- End cap on a motor's wound core. It guides nine coils, holds their winding pins, carries a circuit ring and clocks the stator in its housing.
- Datum: the core's end face, heights outward; angles from one tooth, seen from outside.
- Core: 25.96 mm outside, 14.6 mm bore, nine teeth 2.4 mm wide. Slot liners stand 0.8 mm out of it.
- Coils: start at radius 8.15, where they rise 2.0 mm; they rise 3.0 mm at radius 10.9.
- Pins: nine of 0.5 mm at radius 7.4, one at each tooth, to height 4.7.
- Circuit ring: 25.1 x 13 x 1 mm, above the coils; it must fit one way only.
- Housing: 25.3 mm bore, down to a narrow ledge at height 4.8 with a 2.5 mm hole at radius 12.15, 140°. Inside radius 11.3 its wall lies at height 5.5.
- A 12.4 mm rotor part turns inside. The rotor's 14 mm magnet ends 0.4 mm short of the datum, within the core; the rotor goes in from the core's other end.
- About 95 °C; pins are soldered. 12,000 a year.

Nine pins, coil guides and a key in one insulating piece call for a moulding. Glass-filled PBT is stiff under the wire's pull and bears the heat. The pins are moulded in, 1.7 mm deep, in small posts at the tooth tips.

- The plate is 0.8 mm thick and has the core's own slot shape, so the liners key it.
- An inner flange 2.3 mm high stands above the coils' 2.0 mm there and keeps turns out of the bore.
- The outer wall is 3.4 mm high. The circuit ring rests on it, 0.4 mm clear of the coil ends.
- Three lugs at 60°, 140° and 260° centre the ring. Their uneven spacing allows one position only.
- The lug at 140° runs on to height 7.0 and enters the housing's hole by 2.2 mm, which clocks the whole stator.
- The posts end at radius 6.65, 0.45 mm outside the turning part. They overlap the magnet's end by 0.35 mm, with 0.4 mm between them along the axis.

The part in CadQuery (millimetres):

```python
"""Rear insulator.

Z = 0 is the core's end face, and a tooth lies on X. FIRST_TOOTH, KEY_ANGLE and LUG_ANGLES are counted in the motor, seen from its other end:
FIRST_TOOTH less a lug's angle gives its place here.
"""

import math
import cadquery as cq

LEAD_IN = 0.3
KEY_ANGLE = 330
SLOTS = 9
FIRST_TOOTH = 110
SLOT_PITCH = 360 / SLOTS
CORE_BORE = 14.6
TOOTH_W, TIP_ROOT, TIP_EDGE = 2.4, 8, 7.5
SLOT_OPENING, SLOT_BOTTOM, SLOT_CORNER_R = 1.3, 11.6, 0.45
INSULATOR_D, INSULATOR_T = 25.1, 0.8
REAR_INSULATOR_H = 3.4
COIL_FLANGE_H = 2.3
COIL_START = 8.15
PIN_R, PIN_D, PIN_DEPTH = 7.4, 0.5, 1.7  # a winding pin is moulded in at the tip of each tooth
PIN_POST_W = 1.5
RING_T = 1
LUG_ANGLES = (50, 210, KEY_ANGLE)
LUG_W = 2.2
KEY_LENGTH = 2.6


def slope(degrees):
    return math.tan(math.radians(degrees))


def polar(r, degrees):
    return r * math.cos(math.radians(degrees)), r * math.sin(math.radians(degrees))


def across(z):
    """The plane across the shaft at z."""
    return cq.Workplane("XY", origin=(0, 0, z))


def by_tooth(along, aside):
    """A point beside the tooth on the -Y side of the slot that lies on X."""
    x, y = polar(1, -SLOT_PITCH / 2)
    return along * x - aside * y, along * y + aside * x


def slot_corner():
    """Where a slot's bottom meets its -Y flank."""
    return SLOT_BOTTOM, -(SLOT_BOTTOM * slope(SLOT_PITCH / 2) - TOOTH_W / 2 / math.cos(math.radians(SLOT_PITCH / 2)))


def slot_side():
    """The -Y half of a slot, from inside the bore over the tooth's tip to the bottom."""
    tip = TIP_EDGE * slope(SLOT_PITCH / 2) - SLOT_OPENING / 2 / math.cos(math.radians(SLOT_PITCH / 2))
    return [(CORE_BORE / 2 - 1, -SLOT_OPENING / 2), by_tooth(TIP_EDGE, tip), by_tooth(TIP_ROOT, TOOTH_W / 2), slot_corner()]


def slot_shape(side, height):
    return (
        cq.Workplane("XY")
        .polyline(side + [(x, -y) for x, y in side[::-1]])
        .close()
        .extrude(height)
        .edges("|Z and >X")
        .fillet(SLOT_CORNER_R)
    )


def insulator(height):
    """An end cap of the core: a plate with a wall outside the coils and a flange on each tooth's tip. A tooth lies on X."""
    outside, inside, bore = INSULATOR_D / 2, INSULATOR_D / 2 - INSULATOR_T, COIL_START - INSULATOR_T
    plate = cq.Workplane("XY").circle(outside).circle(bore).extrude(INSULATOR_T)
    corner_r = COIL_START / math.cos(math.radians(SLOT_PITCH / 2))
    flange = (
        cq.Workplane("XY")
        .polyline([polar(corner_r, (i + 0.5) * SLOT_PITCH) for i in range(SLOTS)])
        .close()
        .extrude(COIL_FLANGE_H)
        .cut(cq.Workplane("XY").circle(bore).extrude(COIL_FLANGE_H))
    )
    wall = cq.Workplane("XY").circle(outside).circle(inside).extrude(height)
    cap = plate.union(flange).union(wall)
    slot = slot_shape(slot_side(), height)
    for i in range(SLOTS):
        cap = cap.cut(slot.rotate((0, 0, 0), (0, 0, 1), (i + 0.5) * SLOT_PITCH))
    return cap


def winding_pins():
    """The nine pins, as far as they stand in the rear insulator."""
    return (
        across(COIL_FLANGE_H - PIN_DEPTH)
        .polarArray(PIN_R, 0, 360, SLOTS)
        .circle(PIN_D / 2)
        .extrude(PIN_DEPTH)
        .faces("<Z")
        .edges()
        .chamfer(PIN_D / 4)
    )


posts = (
    cq.Workplane("XY")
    .polarArray(PIN_R, 0, 360, SLOTS)
    .rect(2 * (COIL_START - PIN_R), PIN_POST_W)
    .extrude(COIL_FLANGE_H)
    .edges("|Z")
    .fillet(LEAD_IN)
)
cap = insulator(REAR_INSULATOR_H).union(posts).cut(winding_pins())

# Three unevenly spaced lugs centre and clock the connection ring; one runs on as the key that clocks the stator in the frame
outside, inside = INSULATOR_D / 2, INSULATOR_D / 2 - INSULATOR_T
for angle in LUG_ANGLES:
    height = RING_T + KEY_LENGTH * (angle == KEY_ANGLE)
    width = (
        across(REAR_INSULATOR_H)
        .center(inside, 0)
        .rect(4 * INSULATOR_T, LUG_W)
        .extrude(height)
        .rotate((0, 0, 0), (0, 0, 1), FIRST_TOOTH - angle)
    )
    cap = cap.union(across(REAR_INSULATOR_H).circle(outside).circle(inside).extrude(height).intersect(width))

result = cap.faces(">Z").edges("%LINE").chamfer(2 * LEAD_IN)
```
